- Right half of a spider's smooth, glossy abdomen, about 920 mm long, 820 mm high and 670 mm wide when whole. It rocks about 5° each way, on a cross axis 455 mm ahead of its middle and 198 mm below.
- Datum: the abdomen's middle. The other half meets it on the vertical middle plane, over strips inside.
- Front: a flat ring, 256 x 198 mm outside, lies on a plane 415 mm from the datum, facing forward and 37° down.
- Inside: six rubber pads on a steel frame carry it.
- A fixed leg, up to 80 mm thick, rises past the front flank from 430 ahead, 300 below and 200 out to 298 ahead, 225 above and 344 out. Keep a finger's room.
- Sun, rain, -10 to 45 °C; water must get out.
- 20 a year, on a small tool budget.

A deep, double-curved skin at 20 a year suits sheet formed in one hollow tool. I choose ASA, which stands sunlight and takes gloss paint. The hollow tool shapes the outer face, the one people see.

Splitting on the middle plane gives a half 335 mm deep with no undercut, and 3° of draft at the rim lets it out. The finished wall is 5 mm. The sheet stretches from about 0.6 to 1.0 m², so it must start thicker; the first pull settles how much.

The front flank is drawn in by up to 26 mm, only where the leg passes, to leave the finger's room. After forming, the front is trimmed flat on the ring's plane and the rim on the seam. Two 8 mm drains are drilled close to the seam, one under the tail and one under the belly, where water collects.

The part in CadQuery (millimetres):

```python
"""Right shell."""

import math
import cadquery as cq

ABDOMEN_X, ABDOMEN_Z, ABDOMEN_HALF = -690, 600, 335
ABDOMEN_RADII = (450, 510, 510, 470, 445, 410, 450, 480, 360, 325, 385, 470)
TAIL_HIGH, TAIL_AT, TAIL_LONG, TAIL_WIDE = 75, 220, 13, 22  # the blunt point; the last three are angles
SHOULDER_IN, SHOULDER_LONG = 35, 40  # cut in the radius, which draws the skin in by up to 26, and angle of the slimmer front flanks, which leave a finger's room at the hind legs
SHELL_WALL, SHELL_DRAFT = 5, 3
WAIST_TILT = 37
WAIST_CUT = 415
DRAINS, DRAIN_Z, DRAIN_D = [(-1015, 12), (-595, 22)], 250, 8  # x and distance out from the seam, under the low points of tail and belly; x and DRAIN_Z count from the whole spider's origin, 690 ahead of the abdomen's middle and 600 below


def sin(a):
    return math.sin(math.radians(a))


def cos(a):
    return math.cos(math.radians(a))


def polar(length, angle, start=(0, 0)):
    return start[0] + length * cos(angle), start[1] + length * sin(angle)


def abdomen_point(around, across):
    """A point of the right flank, from the abdomen's middle: x forward, y up, z outward."""
    bell = lambda t: 2 / 3 - t * t + t ** 3 / 2 if t < 1 else max(2 - t, 0) ** 3 / 6
    radius = sum(r * bell(abs((around / 30 - k + 6) % 12 - 6)) for k, r in enumerate(ABDOMEN_RADII))
    radius += TAIL_HIGH * math.exp(-((around - TAIL_AT) / TAIL_LONG) ** 2 - (across / TAIL_WIDE) ** 2)
    radius -= SHOULDER_IN * math.exp(-(((around + 180) % 360 - 180) / SHOULDER_LONG) ** 2) * sin(2 * across) ** 2
    return cq.Vector(*polar(radius * cos(across), around), ABDOMEN_HALF * (sin(across) - sin(SHELL_DRAFT)) / (1 - sin(SHELL_DRAFT)))


def abdomen_half(depth):
    """The right half as a solid, so far under the skin. It starts a little beyond the seam."""
    rings, count, levels = [], 60, 20
    for level in range(levels):
        across, points = 1 + 88 * level / (levels - 1), []
        for around in (360 * k / count for k in range(count)):
            p = abdomen_point(around, across)
            normal = (abdomen_point(around + 0.01, across) - p).cross(abdomen_point(around, across + 0.01) - p).normalized()
            q = p - normal * depth
            points.append(cq.Vector(q.x, q.y, {0: p.z, levels - 1: p.z - depth}.get(level, q.z)))
        edge = cq.Edge.makeSpline(points, periodic=True, parameters=list(range(count + 1)))
        rings.append(cq.Wire.assembleEdges([edge]))
    return cq.Workplane(obj=cq.Solid.makeLoft(rings))


def make_right_shell():
    beyond_seam = cq.Workplane("XY").rect(3000, 3000).extrude(-100)
    waist = cq.Plane(origin=(*polar(WAIST_CUT, -WAIST_TILT), 0), normal=(*polar(1, -WAIST_TILT), 0))
    beyond_waist = cq.Workplane(waist).rect(3000, 3000).extrude(1000)
    drains = (
        cq.Workplane("XZ", origin=(0, DRAIN_Z - ABDOMEN_Z, 0))
        .pushPoints([(x - ABDOMEN_X, y) for x, y in DRAINS])
        .circle(DRAIN_D / 2)
        .extrude(-30)
    )
    return (
        abdomen_half(0)
        .cut(abdomen_half(SHELL_WALL))
        .cut(beyond_seam)
        .cut(beyond_waist)
        .cut(drains)
    )


result = make_right_shell()
```
